An M10 rod is screwed into a block nut that sits loosely in a sheet-steel fork. We want a threaded collar that the fitter spins down by hand onto the fork's top, to take up the block's play before a hexagon nut is tightened on it. A second collar goes on top of that nut.

The fork's top edge is two legs, each 2 mm thick and 12 mm apart, centred on the rod. The collar must bear on both. A push of 960 N down the rod may pass through it. The thread is M10 × 1.5, right-hand. Keep each collar under 6 mm high, since thread length is short. That makes 40,000 a year, for dry indoor use.

Fingers need a wide rim and the fork needs a flat foot, so the collar is a round nut in two steps, 4.5 mm high. The rim is 24 mm in diameter and 2 mm thick. The hub below it is 17 mm in diameter and lifts the rim 2.5 mm off the fork, within reach of the fingertips.

After its 0.5 mm edge radius, the hub's flat face is 16 mm across, which just reaches the outsides of both legs. It covers about 29 mm² of them, so 960 N alone gives 33 MPa. The hexagon nut presses much harder: at 45 Nm, usual for M10, it clamps with about 22.5 kN (torque / (0.2 × 10 mm)), which is some 780 MPa and would crush the legs' edges. So the fitter must tighten it to only 10 Nm. That clamps with 5 kN, and together with the 960 N it gives about 205 MPa, below the 235 MPa at which mild steel yields.

The shape is round with no undercuts, which suits cold heading in C10C; the hole is pierced, drilled and tapped, and the piece is zinc plated. Three turns of thread are enough, because the hexagon nut does the final locking.

CAD program (FreeCAD, mm):

```python
"""Collar. A round thin nut. The lower one takes up the fork's play, and its nut is run down on it at installation."""

import FreeCAD as App
import Part
from FreeCAD import Vector

ROD_D = 10
COLLAR_D, COLLAR_T, COLLAR_HUB, COLLAR_H = 24, 2, 17, 4.5

step = COLLAR_H - COLLAR_T
hub = Part.makeCylinder(COLLAR_HUB / 2, step)
flange = Part.makeCylinder(COLLAR_D / 2, COLLAR_T, Vector(0, 0, step))
bore = Part.makeCylinder(ROD_D / 2, COLLAR_H + 2, Vector(0, 0, -1))
part = hub.fuse(flange).cut(bore).removeSplitter()

# every circular edge but those of the bore
rims = [e for e in part.Edges if isinstance(e.Curve, Part.Circle) and e.Curve.Radius > ROD_D / 2 + 0.1]
part = part.makeFillet(0.5, rims)

result = part
Part.show(result)
```
